Inside each end housing of a moving gantry, a door switch must be held behind the upper part of a lift-off door. The switch comes on a steel block, 40 mm long horizontally and 15 mm high, which is welded to an upright face 51 mm inside the door's inner face; its centre lies 72.5 mm below the underside of the housing's 1.5 mm steel top. That top is the only thing to fix to. The switch works with a nominal gap of 3 mm and is sure to stay on only within 5 mm, so a hand that knocks it with 50 N mustn't move it by more than 1 mm. Yearly need: 400.

The switch hangs from the housing's top, so the simplest support is an angle: a flange welded under the top and a leg that carries the block. I laser cut it from 3 mm S235 and fold it once.

The leg is 85 mm high, so it ends 5 mm below the block. Its width of 50 mm leaves another 5 mm at each end of the 40 mm block. That gives the weld a border all round. The flange reaches 27 mm from the leg's face toward the door and stays 24 mm short of it.

Thickness follows from the knock. With I = 50 × 3³/12 = 112 mm⁴, 50 N at 72.5 mm bends the leg by 50 × 72.5³/(3 × 210,000 × 112) = 0.27 mm. In 1.5 mm sheet it would be eight times as much, over 2 mm, and the switch could drop out. The housing's thin top flexes as well, so the total is still to be tested.

CAD program (CadQuery, mm):

```python
"""Switch bracket. It hangs from a housing's top, and holds the guard switch behind the end door's upper edge."""

import cadquery as cq

WALL = 3
BEND_R = 2
SWITCH_BRACKET = (27, 50, 85)

flange, wide, high = SWITCH_BRACKET
inside = max(BEND_R, WALL)
outside = inside + WALL

bracket = (
    cq.Workplane("XZ")
    .moveTo(0, -high)
    .lineTo(0, -outside)
    .tangentArcPoint((inside, inside), relative=True)
    .lineTo(flange, -WALL)
    .lineTo(flange, 0)
    .lineTo(inside, 0)
    .tangentArcPoint((-outside, -outside), relative=True)
    .lineTo(-WALL, -high)
    .close()
    .extrude(wide / 2, both=True)
)

result = bracket
```
